- A swinging spray arm's post needs a level, liquid-tight base where it stands in a wash chamber with a sloping floor.
- Datum: the arm's axis, on the flat aluminium deck under the chamber.
- Chamber floor: 316L sheet, 2 thick, sloping 2 degrees; its underside is 8.5 above the deck at the axis. The joint with it must be tight.
- Post: foot 82 across, with a flat land of 70 and a gasket ring from 71 to 79 outside that. Three M6 screws on a circle of 60 hold it and go on into the deck.
- The post's lower bearing lies flush with its underside: outside 32, inner ring 23.8 across. The shaft, up to 20, passes down through the deck.
- Loads: the post's screws and 4 N m of arm torque.
- Cleaner at 60 °C, pure water. Yearly need: 24.

The floor slopes and the post must stand upright, so a thick ring rests on the deck and passes through the floor. The screws then clamp post, ring and deck metal to metal, and the thin floor carries nothing.

Across a ring of 90 the floor's top rises from about 9 to 12 mm over the deck. A height of 15 keeps the upper face 3 mm proud at the high side, clear of the seal weld. The diameter of 90 leaves 4 mm outside the post's foot and covers the whole gasket.

The bore is 28. It clears the bearing's inner ring by 2 mm all round, yet leaves 2 mm of ledge under the outer ring, so the bearing can't drop.

Three holes of 6.6 let the screws through. It is 316L, to match the sheet it is welded into; turned from bar, drilled in a jig, and electropolished with the chamber.

CAD program (build123d, mm):

```python
"""Arm seat."""

import math
from build123d import *

def ring(circle, count, start=45):
    return [(circle / 2 * math.cos(a), circle / 2 * math.sin(a)) for a in (math.radians(start + 360 * k / count) for k in range(count))]


class Bevel(float):
    """At a corner of an outline: a chamfer in place of a radius."""


CLEAR = {3: 3.4, 4: 4.5, 5: 5.5, 6: 6.6, 8: 9, 10: 11, 12: 13.5, 16: 18}
LEAD_IN = Bevel(0.5)
ARM_SEAT_D, ARM_SEAT_H, ARM_SEAT_BORE = 90, 15, 28
ARM_TOWER_SCREWS = ring(60, 3, 90)
CENTRE = [(0, 0)]


def raised(sketch, span, axis="Z", mode=Mode.ADD):
    low, high = sorted(span)
    plane = {"X": Plane.YZ.offset(low), "Y": Plane.XZ.offset(-high), "Z": Plane.XY.offset(low)}[axis]
    extrude(plane * sketch, high - low, dir=plane.z_dir, mode=mode)


def boss(d, span, at=CENTRE, axis="Z", mode=Mode.ADD):
    with BuildSketch(mode=Mode.PRIVATE) as outline:
        with Locations(*at):
            Circle(d / 2)
    raised(outline.sketch, span, axis, mode)


def holes(d, span, at=CENTRE, axis="Z"):
    boss(d, span, at, axis, Mode.SUBTRACT)


def polygon(corners):
    """A sketch through corners (u, v), or (u, v, radius or Bevel) where they are rounded or chamfered."""
    with BuildSketch(mode=Mode.PRIVATE) as outline:
        Polygon(*[corner[:2] for corner in corners], align=None)
        for u, v, size in (corner for corner in corners if len(corner) == 3):
            (chamfer if isinstance(size, Bevel) else fillet)(outline.vertices().sort_by_distance((u, v, 0))[0], size)
    return outline.sketch


def turned(profile, mode=Mode.ADD):
    """A profile of corners (r, z), revolved about Z."""
    revolve(Plane.XZ * polygon(profile), Axis.Z, mode=mode)


PIECES = {}
WETTED = ("stainless steel 316L", "polished stainless steel")


def listed(maker, entry, name=None):
    maker.piece = name or maker.__name__.removeprefix("make_").replace("_", " ").capitalize()
    PIECES[maker.piece] = entry
    return maker


def made(stock, **more):
    return lambda maker: listed(maker, {"folder": maker.__name__.removeprefix("make_"), "material": stock[0], "finish": stock[1], **more})


@made(WETTED)
def make_arm_seat():
    """Stands on the deck and is seal-welded into the chamber's sloping floor: a level face for the arm's tower."""
    with BuildPart() as seat:
        turned([(ARM_SEAT_BORE / 2, 0), (ARM_SEAT_D / 2, 0, LEAD_IN), (ARM_SEAT_D / 2, ARM_SEAT_H, LEAD_IN), (ARM_SEAT_BORE / 2, ARM_SEAT_H)])
        holes(CLEAR[6], (0, ARM_SEAT_H), ARM_TOWER_SCREWS)
    return seat.part


result = make_arm_seat()
```
